Under the stretched films of an underwater robot's muscle we need a stiff backing for their middle. Zero is the films' underside; your part lies below it.

A soft hub, 18 mm across, holds the films from above. Its tongue reaches out round the charging pins and leaves 2 mm of land round their 2.2 mm holes. A 6 mm bush comes through on the axis, and its end will be cut flush with your underside. Steel washers, 16 mm across, are screwed up against both and press your part towards the hub. Two charging pins, 2 mm thick and live only while charging, pass at (-12.5, 2) and (-12.5, 7). A charging socket is pushed onto them from below and has to stop on your part, not on the films.

The films are self-adhesive and pull outward with about 0.065 N per mm. Leave them free beyond R10, except within 5 mm of the pin holes' edges, where they do no work. The depth available is 3 mm. It lives in fresh water, and we build ten a year.

The two pins are live while charging and pass close to steel washers, so the backing should be an insulator. It must also be stiff enough to spread the washers' pressure and to stop the socket. Cast acrylic sheet does both, and a laser cuts the flat outline without tooling. At 1 mm it takes a third of the depth allowed.

The disc is 18 mm across, the same as the hub above, so the films are held between equal faces and no edge digs into free film. The 16 mm washers lie wholly on it.

A lug reaches out round both pins. It supports the films at their holes and gives the socket its stop. The pin holes are 2.4 mm, which leaves 0.2 mm all round, so the pins don't wedge in a brittle sheet. About 1.9 mm of land remains outside them. The bush's hole is 6.2 mm. Where lug and disc meet, 1 mm radii avoid sharp notches. The films' own tack holds the ring.

The model, in OpenSCAD:

```openscad
/* Clamp ring. Here z = 0 is the ring's own underside, and its top at z = 1 meets the films' underside. */

$fn = 96;

RING_EDGE = 1;
TONGUE_LAND = 2;
CLAMP_D = 18;
CLAMP_T = 1;
PIN_PITCH = 5;
PIN_X = -12.5;
PIN_Y = 2;
PIN_HOLE = 2.2;
PINS_AT = [[PIN_X, PIN_Y], [PIN_X, PIN_Y + PIN_PITCH]];
FIT = 0.2;
BUSH_HOLE = 6.2;

// The holes for bush and charging pins.
module passages(bore = BUSH_HOLE, pin_hole = PIN_HOLE) {
    circle(d = bore);
    for (at = PINS_AT)
        translate(at)
            circle(d = pin_hole);
}

// A disc round the bush, with a tongue that leaves so much land round the pins' holes.
module island(d, land) {
    // Fillets the inner corners between tongue and disc
    offset(r = -RING_EDGE)
        offset(delta = RING_EDGE)
            union() {
                offset(r = PIN_HOLE / 2 + land)
                    polygon([[0, 0], PINS_AT[1], PINS_AT[0]]);
                circle(d = d);
            }
}

module ring() {
    linear_extrude(height = CLAMP_T)
        difference() {
            island(CLAMP_D, TONGUE_LAND);
            passages(pin_hole = PIN_HOLE + FIT);
        }
}

ring();
```
